Please design the driven crank of a two-finger gripper. An identical-ratio gear turns it, and it swings one finger through 67°.

Take its own axis and the linkage's mid-plane as datum. It turns on a fixed 4 mm steel pin, between a frame floor at -6 mm and a bridge at +3.8 mm, and is slid in from the side before the pin. The driving gear stands 20 mm away: module 1, 20 teeth to the circle, 25° pressure angle, working teeth from -5.6 to +3.5 mm. It comes in after this crank and its pin, from above, and swings the other finger as a mirror image. Its marked tooth lies 148.5° round from the line between its own axis and its finger's pin, over the inner side, and must meet a marked gap at the same angle on this crank. The finger's pin, also 4 mm, is 45 mm out, between ears 6 mm apart. With the fingers closed, the frame's wall comes within 1.9 mm of the line between both pins, on the inner side, 13 mm from the axis.

If this finger alone meets an object, the teeth pass 0.52 N m and the finger's pin presses with up to 40 N. A sideways knock on the closed fingers can briefly put 86 N on the teeth. The room is clean and dry, the gears may be greased, and 300 are needed yearly.

The teeth see 0.52 / 0.010 = 52 N. I print the crank in tough resin with its axis upright, which keeps the flanks free of supports, and drill hub and eye in one jig.

Only part of the circle ever meshes, so the gear is a sector of 11 teeth. They run from -5.6 to +3.2 mm, with their upper ends bevelled so that the driving gear slides into mesh from above. Below the bevel 6.8 mm of full face remains, for about 19 MPa at the roots, or 32 MPa in that knock. An 8 mm thrust face at -5.85 mm runs on the floor and keeps the teeth off it.

At 25° the teeth press with 57 N; with the finger's 40 N, the hub's 8.7 mm of bore bears at most 97 / (4 · 8.7) = 2.8 MPa on the pin in a grip, so it needs no bush. The 7 x 7.8 mm arm bows outward to miss the wall, and its eye thins to 5.4 mm to run between the ears.

CAD program (CadQuery, mm):

```python
"""Follower crank."""

from math import acos, atan2, cos, degrees, dist, pi, radians, sin, sqrt, tan
import cadquery as cq

GEAR_MODULE, GEAR_TEETH = 1, 20
PRESSURE_ANGLE = 25  # stout roots for printed teeth
PITCH_R = GEAR_MODULE * GEAR_TEETH / 2
CRANK_LENGTH = 45
LEVEL = 34  # height of the linkage's middle plane in the gripper; in this program that plane is z = 0
DEPTH = 16  # thickness of the fingers; here it only sizes the cut that thins the eye
EYE_R = 5.5
EDGE_R = 1  # rounding of the printed edges
SIDE_PLAY = 0.3  # on each side of the eye between the finger's ears
PIN_BORE = 4.1  # 0.1 of play on the 4 mm pins
LEAD_IN = 0.3
SERVO_H = 23
CRADLE_FLOOR = 5
CRADLE_TOP = SERVO_H + CRADLE_FLOOR  # the frame's floor under the crank
BACKLASH = 0.1  # off each gear's teeth
TIP_R, ROOT_R = PITCH_R + GEAR_MODULE, PITCH_R - 1.25 * GEAR_MODULE
TOOTH_STEP = 360 / GEAR_TEETH
TOOTH_LAND_R = 9
MARK_ANGLE = 148.5  # the drive gear's marked tooth; the follower's marked gap meets it
MARK_AT, MARK_R, MARK_DEPTH = 6.6, 1.7, 0.8
FOLLOWER_TEETH, FOLLOWER_BEFORE_MARK = 11, 5.5
FOLLOWER_GEAR_TOP = 3.2
WORKING_LOW = CRADLE_TOP + 0.4 - LEVEL  # both gears' teeth reach down to 0.4 above the frame's floor, for a wider face
TOOTH_BEVEL = 2.2
ARM_T, ARM_W = 7, 7.8
GEAR_LOW = -ARM_T / 2
BOW_X, BOW_Y, BOW_R = 12, -10.8, 86  # crown and radius of the arm's outer edge
ARM_ROOT_R, ARM_HEEL_X, ARM_HEEL_R = 6, 5, 12
ARM_STEP_X, ARM_RAMP = 36.6, 3.5
NECK_R = 4
EAR_GAP = 6
CRANK_EYE_T = EAR_GAP - 2 * SIDE_PLAY
THRUST_D, THRUST_Z = 8, CRADLE_TOP + SIDE_PLAY / 2 - LEVEL


def turned(point, angle, origin=(0, 0)):
    c, s = cos(radians(angle)), sin(radians(angle))
    return origin[0] + point[0] * c - point[1] * s, origin[1] + point[0] * s + point[1] * c


def heading(start, end):
    return degrees(atan2(end[1] - start[1], end[0] - start[0]))


def slab(outline, low, high, edge=EDGE_R):
    """An outline extruded between two heights, with rounded edges."""
    start, corner, *ends = outline
    plate = cq.Workplane("XY", origin=(0, 0, low)).moveTo(*start).lineTo(*corner)
    for end in ends:
        plate = plate.tangentArcPoint(end, relative=False)
    plate = plate.tangentArcPoint(start, relative=False).close()
    return plate.extrude(high - low).edges("<Z or >Z").fillet(edge)


def pin_bore(d, low, high):
    """A bore along Z, with a lead-in at both mouths."""
    r, c = d / 2, LEAD_IN
    return (
        cq.Workplane("XZ")
        .polyline([(0, low), (r + c, low), (r, low + c), (r, high - c), (r + c, high), (0, high)])
        .close()
        .revolve(360, (0, 0, 0), (0, 1, 0))
    )


def tooth():
    """The edges of one involute tooth on +X, from the middle of one round root to the middle of the next."""
    base_r = PITCH_R * cos(radians(PRESSURE_ANGLE))
    involute = lambda r: tan(acos(base_r / r)) - acos(base_r / r)
    half = lambda r: degrees((pi * GEAR_MODULE / 2 - BACKLASH) / (2 * PITCH_R) + involute(PITCH_R) - involute(r))
    flank = [turned((r, 0), half(r)) for r in (base_r + (TIP_R - base_r) * (k / 5) ** 2 for k in range(6))]
    root = turned((ROOT_R, 0), TOOTH_STEP / 2)
    edges = []
    for side in (1, -1):
        points = [cq.Vector(x, side * y, 0) for x, y in flank]
        edges.append(cq.Edge.makeSpline(points))
        edges.append(
            cq.Edge.makeTangentArc(
                cq.Vector(root[0], side * root[1], 0), cq.Vector(root[1], -side * root[0], 0), points[0]
            )
        )
    tip = flank[-1]
    edges.append(
        cq.Edge.makeThreePointArc(cq.Vector(tip[0], tip[1], 0), cq.Vector(TIP_R, 0, 0), cq.Vector(tip[0], -tip[1], 0))
    )
    return edges


def gear(count, first, low, top):
    """A sector of so many teeth from the angle first on; their upper ends are bevelled to slide into mesh."""
    axis = (cq.Vector(0, 0, 0), cq.Vector(0, 0, 1))
    edges = [edge.rotate(*axis, first + k * TOOTH_STEP) for k in range(count) for edge in tooth()]
    for k in (-0.5, count - 0.5):
        edges.append(cq.Edge.makeLine(cq.Vector(0, 0, 0), cq.Vector(*turned((ROOT_R, 0), first + k * TOOTH_STEP), 0)))
    sector = cq.Solid.extrudeLinear(cq.Wire.assembleEdges(edges), [], cq.Vector(0, 0, top - low))
    bevel = (
        cq.Workplane("XZ")
        .polyline([(TOOTH_LAND_R, top), (TOOTH_LAND_R + TOOTH_BEVEL, top - TOOTH_BEVEL), (TOOTH_LAND_R + TOOTH_BEVEL, top)])
        .close()
        .revolve(360, (0, 0, 0), (0, 1, 0))
        .rotate((0, 0, 0), (0, 0, 1), first - TOOTH_STEP)
    )
    return cq.Workplane(obj=sector).translate((0, 0, low)).cut(bevel)


def crank_arm():
    """The bowed arm from the crank's axis to the eye for the finger's pin, which is thinner, to fit between the finger's ears."""
    centre, inner_r = (BOW_X, BOW_Y + BOW_R), BOW_R - ARM_W
    eye = (CRANK_LENGTH, 0)
    on = lambda r, x: (x, centre[1] - sqrt(r**2 - (x - BOW_X) ** 2))

    def neck(at, r, bow_r, offset, side):
        """Where a neck's rounding touches the circle round a pin, and where it touches the bow."""
        a, b, d = r + NECK_R, bow_r + offset, dist(at, centre)
        angle = heading(at, centre) + side * degrees(acos((a**2 + d**2 - b**2) / (2 * a * d)))
        middle = turned((a, 0), angle, at)
        return turned((r, 0), angle, at), turned((bow_r, 0), heading(centre, middle), centre)

    # The heel's rounding, between the tangent to the root circle and the outer edge
    heel = on(BOW_R, ARM_HEEL_X)
    angle = heading((0, 0), heel) - degrees(acos(ARM_ROOT_R / dist((0, 0), heel)))
    across, along = turned(centre, -angle)
    inset = ARM_ROOT_R - ARM_HEEL_R
    reach = along + sqrt((BOW_R - ARM_HEEL_R) ** 2 - (inset - across) ** 2)
    heel_middle = turned((inset, reach), angle)

    root_neck, root_bow = neck((0, 0), ARM_ROOT_R, inner_r, -NECK_R, -1)
    inner_neck, inner_bow = neck(eye, EYE_R, inner_r, -NECK_R, 1)
    outer_neck, outer_bow = neck(eye, EYE_R, BOW_R, NECK_R, 1)
    # One straight line, then arcs that run smoothly into each other
    outline = [
        turned((ARM_ROOT_R, 0), angle),
        turned((ARM_ROOT_R, reach), angle),
        turned((BOW_R, 0), heading(centre, heel_middle), centre),
        outer_bow,
        outer_neck,
        inner_neck,
        inner_bow,
        root_bow,
        root_neck,
    ]

    slant = degrees(atan2(ARM_STEP_X - BOW_X, BOW_R))
    step = cq.Plane(
        origin=(*on(BOW_R - ARM_W / 2, ARM_STEP_X), 0),
        xDir=(*turned((1, 0), slant), 0),
        normal=(*turned((0, -1), slant), 0),
    )
    thinning = (
        cq.Workplane(step)
        .polyline([(0, ARM_T / 2), (ARM_RAMP, 0), (0, -ARM_T / 2), (DEPTH, -ARM_T / 2), (DEPTH, ARM_T / 2)])
        .close()
        .extrude(DEPTH, both=True)
    )
    return (
        slab(outline, -ARM_T / 2, ARM_T / 2)
        .cut(thinning)
        .union(slab(outline, -CRANK_EYE_T / 2, CRANK_EYE_T / 2, LEAD_IN))
        .cut(pin_bore(PIN_BORE, -CRANK_EYE_T / 2, CRANK_EYE_T / 2).translate((CRANK_LENGTH, 0, 0)))
    )


def timing_mark(angle, top):
    return (
        cq.Workplane("XY", origin=(MARK_AT, 0, top))
        .polygon(3, 2 * MARK_R)
        .extrude(MARK_DEPTH, both=True)
        .rotate((0, 0, 0), (0, 0, 1), angle)
    )


crank = crank_arm().union(
    gear(FOLLOWER_TEETH, MARK_ANGLE - FOLLOWER_BEFORE_MARK * TOOTH_STEP, WORKING_LOW, FOLLOWER_GEAR_TOP)
)
# Thrust face, which keeps the teeth off the frame's floor
crank = crank.union(cq.Workplane("XY", origin=(0, 0, THRUST_Z)).circle(THRUST_D / 2).extrude(GEAR_LOW - THRUST_Z))
crank = crank.cut(pin_bore(PIN_BORE, THRUST_Z, ARM_T / 2))
crank = crank.cut(timing_mark(MARK_ANGLE, FOLLOWER_GEAR_TOP))

result = crank
```
